A tethered underwater crawler, built 60 times a year, needs an arm behind its hull that guides the tether and takes its drag, 1,500 N straight back. The arm rises 15° to the rear from a hull plate that leans 32° forward, and carries two 27 mm hoses side by side under a 50 mm bundle; the right-hand one, the pump's return, 21 mm from the arm's middle, must turn down through the arm to the hull below, on a bend radius of 94 mm or more. From the arm's rear mouth, a pulling grip hooks on with two shackles at 20 mm, 76 apart, a hose clamp sits at 58 on two M6 screws 90 apart, and a cover is held from both sides by M8 screws at 46 and 88, 58 above the arm's underside.

Hoses that are laid in from above and then clamped ask for an open channel, so the arm is a U of 4 mm S235, laser-cut and folded, 120 mm wide and 85 high outside. Its 112 mm inside takes both hoses and the clamp's feet.

The floor is 350 mm long. The legs run on to 376 mm at their top edge, so that their ends lie against the leaning hull plate and can be welded there.

The shackles have 14 mm holes in the floor, with 13 mm of metal behind them. At 750 N each, that metal shears at 750 / (2 × 13 × 4) = 7 MPa. Because the arm slopes, the drag also bends it, by at most 130 N m at the root. Even with the floor's slot taken off the section, that is under 20 MPa.

The slot, 150 x 50 mm, lets one hose arch down without touching an edge. The clamp's and cover's holes are plain clearance holes for screws with nuts.

The model, in CadQuery:

```python
"""Tail boom."""

import math
import cadquery as cq

SIDES = (-1, 1)  # right, left
CLEAR = {3: 3.4, 4: 4.5, 5: 5.5, 6: 6.6, 8: 9, 10: 11, 12: 13.5}  # clearance holes
WALL = 4
HULL_X, HULL_TOP, NOSE_Z = -30, 632, 492
TOP_L = 254
NOSE_L = 341
BOOM_AT, BOOM_SLOPE, BOOM_W, BOOM_H, BOOM_L = (-711, 588), 15, 120, 85, 350.4
SADDLE_BOLTS = (46, 88)
SADDLE_BOLT_Z = 58
STRAP_X = 58
STRAP_BOLT = 45
RETURN_SLOT_AT, RETURN_SLOT = (185, -18), (150, 50)  # in the boom's floor, clear of the pump's return hose all round
SHACKLE_X, SHACKLE_Y, SHACKLE_D = 20, 38, 14  # holes for the tether's pulling grip, which takes its drag


def polar(radius, angle, centre=(0, 0)):
    return centre[0] + radius * math.cos(math.radians(angle)), centre[1] + radius * math.sin(math.radians(angle))


def between(a, b, t):
    """Where a value lies on the straight line through a and b, both (value, t)."""
    return a[0] + (b[0] - a[0]) * (t - a[1]) / (b[1] - a[1])


# the rear plate's outer face, a wall's thickness out from the nose line
NOSE_OUT = WALL * math.hypot(NOSE_L - TOP_L, HULL_TOP - NOSE_Z) / (HULL_TOP - NOSE_Z)
NOSE_LINE = [(TOP_L + NOSE_OUT, HULL_TOP), (NOSE_L + NOSE_OUT, NOSE_Z)]


def channel(length, width, height, t):
    """A U open upward, across y; its floor's underside is z = 0."""
    centered = (False, True, False)
    inside = (
        cq.Workplane("XY", origin=(0, 0, t))
        .box(length, width - 2 * t, height - t, centered=centered)
        .edges("|X and <Z").fillet(t)
    )
    return (
        cq.Workplane("XY")
        .box(length, width, height, centered=centered)
        .edges("|X and <Z").fillet(2 * t)
        .cut(inside)
    )


def boom_end(height):
    """How far along the boom its legs meet the rear plate, at a height over its underside."""
    foot = polar(height, 90 - BOOM_SLOPE, BOOM_AT)
    gaps = []
    for reach in (0, BOOM_L):
        x, z = polar(reach, -BOOM_SLOPE, foot)
        gaps.append((reach, x - HULL_X + between(*NOSE_LINE, z)))
    return between(*gaps, 0)


low = 3 * WALL
rear = (
    cq.Workplane("XZ")
    .polyline([
        (BOOM_L, 0), (2 * BOOM_L, 0), (2 * BOOM_L, BOOM_H),
        (boom_end(BOOM_H), BOOM_H), (boom_end(low), low), (BOOM_L, low),
    ])
    .close()
    .extrude(BOOM_W, both=True)
)
saddle_holes = (
    cq.Workplane("XZ")
    .pushPoints([(x, SADDLE_BOLT_Z) for x in SADDLE_BOLTS])
    .circle(CLEAR[8] / 2)
    .extrude(BOOM_W, both=True)
)
floor_holes = (
    cq.Workplane("XY")
    .pushPoints([(STRAP_X, way * STRAP_BOLT) for way in SIDES])
    .circle(CLEAR[6] / 2)
    .extrude(WALL)
    .pushPoints([(SHACKLE_X, way * SHACKLE_Y) for way in SIDES])
    .circle(SHACKLE_D / 2)
    .extrude(WALL)
)
return_slot = cq.Workplane("XY").center(*RETURN_SLOT_AT).slot2D(*RETURN_SLOT).extrude(WALL)

result = (
    channel(boom_end(BOOM_H), BOOM_W, BOOM_H, WALL)
    .cut(rear)
    .cut(saddle_holes)
    .cut(floor_holes)
    .cut(return_slot)
)
```
